Please design the post that anchors one end of a return spring in a wafer cassette handler. There are two per handler, 300 a year, and both should be the same piece.

Heights start at the post's seat. One post stands on an aluminium boss with an M4 thread 12 deep, vented at its bottom. The other stands on a 3 thick steel strap with a 4.5 hole, over an M4 thread right through aluminium 18 thick.

The spring is 20 outside, of 2 mm wire, with 56 coils and a full hook at each end. Its axis lies level, and the coil must pass at least 2 above the strap's top, which is level with both seats. The hooks are slipped on from above and must not climb off.

The pull is 21 N at rest and 50 N with the yoke swung out, 200,000 times. The hook also turns a little on the post at each swing.

Vacuum of 1e-5 mbar, 15 to 60 °C, nothing that flakes.

Half the coil is 10, so the hook has to sit higher than that. In the middle of the neck it sits at 13.5, and the coil would pass 3.5 over the strap. But the wire can sink 0.5 onto the hexagon, which leaves 3.0, and the spring sags. Its 56 coils weigh 0.77 N, half of it on each hook, so at 21 N the axis falls by 0.385 / 21 = 0.018 per mm. At rest the strap lies under the coil as far as 27 from the hook's end, and there that is 0.5. The coil thus still passes 2.5 over the strap. With a hexagon 11 high it could pass only 1.5 over it, 0.5 too low.

The post is turned from 8 mm hexagon bar in 304, which needs no plating. The hexagon is left 12 high, as spanner grip and foot in one. Above it a neck, 4 in diameter and 3 long, gives the 2 mm wire room to turn. A 7 mm head, 2 thick, stands 1.5 out all round and keeps the hook on.

The spring tips the post with 50 × 13.5 = 675 N mm. Tightened to 0.8 N m, the thread clamps with about 0.8 / (0.2 × 0.004) = 1000 N, enough to keep the hexagon seated, so the thread hardly feels the spring's cycles.

The M4 end is 10 long. Next to the hexagon it has a relief, 3 in diameter and 2.5 long, so that the foot pulls down flat. On the strap, 7 still reaches into the aluminium.

The model, in CadQuery:

```python
"""Spring post. The spring's hook lies in its neck; tightened to 0.8 N m, its hexagon stays seated. Origin under the hexagon."""

import math

import cadquery as cq

RELIEF = {4: (3, 2.5)}  # thread relief: diameter, width
SPRING_POST_AF, SPRING_POST_H, SPRING_NECK, SPRING_POST_THREAD = 8, 12, (4, 3), 10  # 2.5 from strap to coil with the hook down on the hexagon and the spring sagging

relief_d, relief_width = RELIEF[4]
neck_d, neck_length = SPRING_NECK
lead = 0.3

# thread and its relief
post = (
    cq.Workplane("XY", origin=(0, 0, -SPRING_POST_THREAD))
    .circle(4 / 2)
    .extrude(SPRING_POST_THREAD - relief_width)
    .faces("<Z")
    .edges()
    .chamfer(lead)
    .faces(">Z")
    .workplane()
    .circle(relief_d / 2)
    .extrude(relief_width)
)

# hexagon, with corners on the X axis
hexagon = (
    cq.Workplane("XY")
    .polygon(6, SPRING_POST_AF / math.cos(math.pi / 6))
    .extrude(SPRING_POST_H)
)
post = post.union(hexagon)

# neck and head
post = (
    post.faces(">Z")
    .workplane()
    .circle(neck_d / 2)
    .extrude(neck_length)
    .faces(">Z")
    .workplane()
    .circle(7 / 2)
    .extrude(2)
    .faces(">Z")
    .edges()
    .chamfer(lead)
)

result = post
```
